Please design the lower half of a toy car's wheel pod; we need 200,000 a year. It carries two wheel drives and closes against an upper shell at z = 0. Origin mid-axle, x toward the body, y along the axle.

Motors (20.1 high, 15.1 wide, 25 long) lie along y at x = 10 and −10, front faces at y = 13.65 and −13.65. A 6.15 mm boss stands 1.7 out of each front face, and a 10 mm one 2.3 out of each back. The 3 mm half axles run at x = 0 from y = ±14 outward; 2 mm gear pins, 16 long, start at y = ±14, at x = −11 and 11. Gears of 8.4 mm radius need y = ±15.3 to ±28.2.

The neck's head fills x 31.5 to 35, y ±8, down to z = −3.6. From it the 12 mm neck runs toward the body, its axis falling at 28° to meet z = 0 at x = 45. A slotted tongue reaches back from the head to x = 17.9, at z = 0.05 to 3.95. Screws of 2.3 mm come down at (±9.3, ±36.5) and go up at (25, ±6.8). A nose trim has 3 mm pegs at y = ±10, z = 0.

Wheels start at y = ±52.3, tyres at ±47. A landing puts 130 N on each wheel at y = ±65.5. A leaning hand bends the neck by 2.5 N m. Grit flies about.

Everything that turns lies on the seam plane, so half-round saddles can hold it and the drives drop in from above. I mould the shell in ABS, which is tough and fills thin walls, with all walls drafted from the seam.

The skin is 1.6 mm. Two cross walls on each side, at y = 13.85 to 15.1 and 28.4 to 29.8, carry pins and axles and so form the gear case. Further ribs cradle the motor cans.

The wheel load acts far outside the pod, so a 7 mm sleeve follows the axle to y = 52. That leaves 13.5 mm of overhang. A 1.8 mm rib, which reaches about 12 mm below the axle at the guard, braces the sleeve. A guard disc of 23.5 mm radius keeps grit from the pod.

The neck's head sits in a pocket with a full-width jaw behind it. Under the spine the floor is thickened to 3 mm, because the neck's bending passes there. Four bosses take threads and two columns take screw heads.

The model, in CadQuery:

```python
"""Pod lower shell."""

import math
import cadquery as cq

DRAFT = 1.0
RIB_DRAFT = 0.75
PLAY = 0.1
PILOT_D = 1.8
CLEAR_D = 2.5
RECESS_D = 5.0
BOSS_D, COLUMN_D, SPIGOT_D, SPIGOT_H, SEAT = 5.0, 7.6, 4.2, 1.2, 3.0
MOTOR_D = 20.1
MOTOR_FLATS = 15.1
MOTOR_BOSS = (6.15, 1.7)
MODULE = 0.5
Z_MOTOR = 8
Z_PINION = 12
Z_GEAR = 32
PIN_D = 2
AXLE_D = 3
RUN = 0.12


def centres(z1, z2):
    """No gap is added: the play of the bores already parts the gears."""
    return MODULE * (z1 + z2) / 2


POD_WALL = 1.6
HUMP, HUMP_END = [(0, -21.4, 22, 22, 3.2), (11, -21.4, 22.5, 21.5, 3.2), (19, -21.4, 23, 19.4, 3.1), (29, -21.2, 22.5, 15.4, 3)], (26.8, 12)
ARMS = [(0, -17, 15, 13, 2.7), (22, -17.5, 15, 13.2, 2.7), (30, -17.3, 15, 13.2, 2.7), (37, -15.3, 14.4, 13, 2.5), (45, -13.8, 13.8, 13, 2.3)]
LEDGE, LEDGE_H = [(8, 12), (24.8, 12), (24.8, 24), (18.5, 36), (18.5, 39.5), (8, 39.5)], 6.5
SPINE, SPINE_DEPTH = [(4, 17), (28, 12.8), (30.5, 10), (36.8, 10)], 5.3
GUARD_R, GUARD_Y, GUARD_T, SLEEVE_D, SLEEVE_END = 23.5, 42.4, 2.0, 7, 52
SLEEVE_RIB = (1.8, 12.5)  # thickness, and height at the guard
KEEL, KEEL_TOP = [(19.4, 17), (26, 17), (30.4, 12)], 2.3  # a thicker floor where the spine leaves the lower shell
POD_SCREWS = [(x, y) for x in (-9.3, 9.3) for y in (-36.5, 36.5)]
SPINE_SCREWS = [(25, -6.8), (25, 6.8)]  # their bosses stand in the slots of the neck's tongue
MOTOR_X, LAY_X = centres(Z_MOTOR, Z_GEAR), -centres(Z_PINION, Z_GEAR)
MOTOR_Y, INNER_WALL, OUTER_WALL, CRADLE_Y = 13.65, (13.85, 15.1), (28.4, 29.8), -7
PINION_Y = 15.5
LAY_Y = 19.8
AXLE_Y = 14
DRIVE_PIN_L = 16
NOSE_FACE = -26
NOSE_PEG = (10, 3)
NECK_D = 12
NECK_HEAD = (31.5, 35, 8, -3.6, 14.6)  # in the pod's frame: x from, x to, half width, z from, z to


def section(y, x0, x1, z0, n, mid, slope):
    """The outline across Y at y: x0 to x1 wide at height mid, down to z0. n: 2 an ellipse, 3 full, 6 nearly square. The sides lean in from mid by slope, the draft."""
    x, half, high = (x0 + x1) / 2, (x1 - x0) / 2, z0 - mid
    lean = min(slope * abs(high), 0.6 * half)
    fine = []
    for k in range(401):
        t = k * math.pi / 400
        rise = abs(math.sin(t)) ** (2 / n) if 0 < k < 400 else 0
        reach = math.copysign(abs(math.cos(t)) ** (2 / n), math.cos(t))
        fine.append(cq.Vector(x + (half - lean * rise) * reach, y, mid + high * rise))
    run = [0]
    for a, b in zip(fine, fine[1:]):
        run.append(run[-1] + (b - a).Length)
    points = [fine[0]]
    for k in range(1, 12):
        s = run[-1] * k / 12
        i = sum(r <= s for r in run) - 1
        points.append(fine[i] + (fine[i + 1] - fine[i]) * ((s - run[i]) / (run[i + 1] - run[i])))
    points.append(fine[-1])
    ways = [cq.Vector(-lean, 0, way * high).normalized() * (run[-1] / 12) for way in (1, -1)]
    curve = cq.Edge.makeSpline(points, tangents=ways, parameters=list(range(13)), scale=False)
    return cq.Wire.assembleEdges([curve, cq.Edge.makeLine(cq.Vector(x0, y, mid), cq.Vector(x1, y, mid))])


def even(rows):
    """Rows at even steps, on curves that pass through the given ones and never overshoot them: a loft through uneven sections bulges."""
    steps = [math.hypot(b[0] - a[0], max(abs(v - u) for u, v in zip(a[1:4], b[1:4]))) for a, b in zip(rows, rows[1:])]
    rates = [[(v - u) / h for u, v in zip(a, b)] for a, b, h in zip(rows, rows[1:], steps)]
    slopes = [rates[0], *([2 * p * q / (p + q) if p * q > 0 else 0 for p, q in zip(a, b)] for a, b in zip(rates, rates[1:])), rates[-1]]
    out, count = [], min(max(round(sum(steps) / 15), 20), 40)
    for i in range(count):
        s, k = i * sum(steps) / (count - 1), 0
        while k < len(steps) - 1 and s > steps[k]:
            s, k = s - steps[k], k + 1
        t, h = s / steps[k], steps[k]
        out.append([(1 + 2 * t) * (1 - t) ** 2 * a + t * (1 - t) ** 2 * h * p + t * t * (3 - 2 * t) * b + t * t * (t - 1) * h * q
                    for a, b, p, q in zip(rows[k], rows[k + 1], slopes[k], slopes[k + 1])])
    return out


def body(rows, wall=0.0, draft=1.5):
    """The lower half of a smooth solid along Y through rows (y, x0, x1, z0, n).
    With wall: the room inside, which reaches 1 past the seam, so that a half shell is the one less the other."""
    if wall:
        near = [(rows[max(k - 1, 0)], rows[min(k + 1, len(rows) - 1)]) for k in range(len(rows))]
        rows = [(r[0], *(r[i] + wall * math.hypot(1, (b[i] - a[i]) / (b[0] - a[0])) * (1 if i % 2 else -1) for i in (1, 2, 3)), r[4])
                for r, (a, b) in zip(rows, near)]
    rows = even(rows)
    near = [(rows[max(k - 1, 0)], rows[min(k + 1, len(rows) - 1)]) for k in range(len(rows))]
    steep = [min(math.hypot(1, max(abs(b[1] - a[1]), abs(b[2] - a[2])) / (b[0] - a[0])), 4) for a, b in near]
    mid = 1 if wall else 0
    wires = [section(*r, mid, math.tan(math.radians(draft)) * s) for r, s in zip(rows, steep)]
    return cq.Workplane(obj=cq.Solid.makeLoft(wires))


def rect(x0, x1, y0, y1):
    return [(x0, y0), (x1, y0), (x1, y1), (x0, y1)]


def mirrored(points):
    return [(x, -y) for x, y in points]


def both_sides(half):
    """A closed outline from its half on the +y side."""
    return [*half, *mirrored(half)[::-1]]


def outline(points, z=0.0, grow=0.0, plane="XY"):
    """A closed wire at height z through the corners, moved outward by grow."""
    spots = [cq.Vector(x, y) for x, y in points]
    hand = math.copysign(1, sum(a.cross(b).z for a, b in zip(spots, spots[1:] + spots[:1])))
    base, corners = cq.Plane.named(plane), []
    for k, spot in enumerate(spots):
        u, v = (spot - spots[k - 1]).normalized(), (spots[(k + 1) % len(spots)] - spot).normalized()
        corner = spot + cq.Vector(u.y + v.y, -u.x - v.x) * (hand * grow / (1 + u.dot(v)))
        corners.append(base.toWorldCoords((corner.x, corner.y, z)))
    return cq.Wire.makePolygon(corners, close=True)


def prism(points, z0, z1, draft=DRAFT, grow=0.0, plane="XY"):
    """The outline at z0, narrowing by the draft on its way to z1."""
    shrunk = grow - abs(z1 - z0) * math.tan(math.radians(draft))
    return cq.Workplane(obj=cq.Solid.makeLoft([outline(points, z0, grow, plane), outline(points, z1, shrunk, plane)], True))


def post(x, y, d, z0, z1, draft=RIB_DRAFT):
    """A round post or hole, d across at z0, narrowing by the draft on its way to z1."""
    h, base, way = abs(z1 - z0), cq.Vector(x, y, z0), cq.Vector(0, 0, math.copysign(1, z1 - z0))
    if draft:
        return cq.Workplane(obj=cq.Solid.makeCone(d / 2, d / 2 - h * math.tan(math.radians(draft)), h, base, way))
    return cq.Workplane(obj=cq.Solid.makeCylinder(d / 2, h, base, way))


def rod(d, a, b):
    way = cq.Vector(*b) - cq.Vector(*a)
    return cq.Workplane(obj=cq.Solid.makeCylinder(d / 2, way.Length, cq.Vector(*a), way.normalized()))


def saddle(d, x, y0, y1):
    return rod(d, (x, y0, 0), (x, y1, 0))


def gathered(parts):
    """The solids of all parts on one stack."""
    return cq.Workplane().newObject([s for part in parts for s in part.solids().vals()])


def both_ends(parts):
    return [p for part in parts for p in (part, part.rotate((0, 0, 0), (0, 0, 1), 180))]


def across_pod(sections):
    rows = [(y, nose, back, -high, n) for y, nose, back, high, n in sections]
    return rows[:0:-1] + [(-r[0], *r[1:]) for r in rows]


def pod_skins(inset=0.0):
    """The hump over the motors, and the arms that run through it to the wheels."""
    skins = []
    for sections, (half, lean) in ((HUMP, HUMP_END), (ARMS, (GUARD_Y + 1.4, DRAFT))):
        half, lean = half - inset, 25 * math.tan(math.radians(lean))
        ends = [(half - lean, -25), (half, 0), (half - lean, 25), (lean - half, 25), (-half, 0), (lean - half, -25)]
        skins.append(body(across_pod(sections), inset).intersect(prism(ends, -30, 30, 0, plane="YZ")))
    return skins


def pod_bulk(inset=0.0):
    """Half a pod as one solid: hump and arms, the ledges behind the arms, and the spine that holds the neck."""
    start = 0.5 if inset else 0
    hump, arms = pod_skins(inset)
    ledges = [prism(points, start, inset - LEDGE_H, 18, -inset) for points in (LEDGE, mirrored(LEDGE))]
    spine = prism(both_sides(SPINE), start, inset - SPINE_DEPTH, 2, -inset)
    return hump.union(gathered([arms, *ledges, spine]), clean=False)


def rib(x0, x1, y0, y1):
    return prism(rect(x0, x1, y0, y1), 0, -24, -RIB_DRAFT)


below = cq.Workplane(origin=(0, 0, -200)).box(400, 400, 200, centered=(True, True, False))

# Half a pod. Its cross walls are the gear case: motors, pins and axles lie in saddles at the seam.
walls = [
    rib(-24, 23.5, *INNER_WALL),
    rib(-24, 24, *OUTER_WALL),
    rib(LAY_X - 1.8, LAY_X + 1.8, INNER_WALL[1] - 0.5, LAY_Y - 0.15),
    rib(LAY_X - 1.8, LAY_X + 1.8, OUTER_WALL[1] - 0.5, OUTER_WALL[1] + 1.6),
]

# The room of a 130 can, two flats and two arcs, with a gap all round.
motor_room = saddle(MOTOR_D + 2 * PLAY, MOTOR_X, -12, 12).intersect(
    prism(rect(MOTOR_X - MOTOR_FLATS / 2, MOTOR_X + MOTOR_FLATS / 2, -12, 12), -MOTOR_D, MOTOR_D, 0, PLAY)
)
cradle = (
    rib(-0.5, 23.4, CRADLE_Y - 0.7, CRADLE_Y + 0.7)
    .cut(motor_room)
    .cut(prism(rect(MOTOR_X - 4.6, MOTOR_X + 4.6, -12, 0), 0, -24))
)
bulkhead = rib(-0.5, 23.4, -CRADLE_Y - 0.7, 0.7 - CRADLE_Y).cut(motor_room)
keel = prism(both_sides(KEEL), -KEEL_TOP, -18, -RIB_DRAFT)
jaw = rib(NECK_HEAD[0] - 1.7, NECK_HEAD[0], -11, 11)

guard = saddle(2 * GUARD_R, 0, GUARD_Y - 1, GUARD_Y + 3).intersect(
    prism(rect(-30, 30, GUARD_Y, GUARD_Y + GUARD_T), 0, -(GUARD_R + 1), RIB_DRAFT)
)
gussets = [prism([(s * 13.5, GUARD_Y - 7), (s * 22.5, GUARD_Y + 0.5), (s * 13.5, GUARD_Y + 0.5)], 0, -1.2, 3) for s in (-1, 1)]
sleeve = saddle(SLEEVE_D, 0, GUARD_Y + 1, SLEEVE_END).intersect(below)
thick, high = SLEEVE_RIB
brace = prism(
    [(GUARD_Y + 1, 0), (SLEEVE_END - 0.3, 0), (SLEEVE_END - 0.3, -3.8), (GUARD_Y + 1, -(high + 1))], -2, 2, 0, plane="YZ"
).intersect(prism(rect(-thick / 2, thick / 2, GUARD_Y, SLEEVE_END + 1), 0, -24, RIB_DRAFT))

# The spine's screws have their heads on this side of the seam, the pod's screws their threads.
columns = [post(*p, COLUMN_D, 0, -22, -RIB_DRAFT) for p in SPINE_SCREWS] + [post(*p, BOSS_D, 0, -22, -RIB_DRAFT) for p in POD_SCREWS]
spigots = [post(*p, SPIGOT_D, 0, SPIGOT_H - PLAY, 5) for p in POD_SCREWS]
holes = [post(*p, PILOT_D + PLAY, SPIGOT_H, -6.5, 0.6) for p in POD_SCREWS]
for p in SPINE_SCREWS:
    holes += [
        post(*p, SPIGOT_D + PLAY, 0, -SPIGOT_H, 3),
        post(*p, CLEAR_D, 0, -SEAT, 0),
        post(*p, RECESS_D, -SEAT, -31, -RIB_DRAFT),
    ]

# All that passes the seam: the seats of motors, pins and axles, the nose trim's pegs, and the neck with the pocket for its head.
seats = [
    saddle(MOTOR_BOSS[0] + PLAY, MOTOR_X, MOTOR_Y - 1, PINION_Y),
    saddle(PIN_D + 0.05, LAY_X, MOTOR_Y - 0.5, AXLE_Y + DRIVE_PIN_L + PLAY),
    saddle(AXLE_D + RUN, 0, MOTOR_Y - 0.5, SLEEVE_END + 1),
    saddle(AXLE_D + 1, 0, GUARD_Y + GUARD_T, SLEEVE_END - 4),
]
pegs = [rod(NOSE_PEG[1] + 0.05, (NOSE_FACE, y, 0), (-MOTOR_X - 8, y, 0)) for y in (-NOSE_PEG[0], NOSE_PEG[0])]
x0, x1, half, low, _ = NECK_HEAD
pocket = prism(rect(x0, x1, -half, half), low - PLAY, 0, -RIB_DRAFT, PLAY / 2)
notch = prism(rect(x1 - 1, x1 + 4, -NECK_D / 2, NECK_D / 2), -2.9, 0, -DRAFT, 0.2)

in_wall = pod_bulk(POD_WALL / 2).intersect(below)
inner = [part.intersect(in_wall) for part in [*both_ends([*walls, cradle, bulkhead]), jaw, keel]]
bosses = [column.intersect(in_wall) for column in columns] + spigots

result = (
    pod_bulk()
    .union(gathered(both_ends([guard, sleeve, brace, *gussets])))
    .cut(pod_bulk(POD_WALL))
    .union(gathered(inner))
    .union(gathered(bosses))
    .cut(gathered([*both_ends(seats), *pegs, pocket, notch, *holes]))
)
```
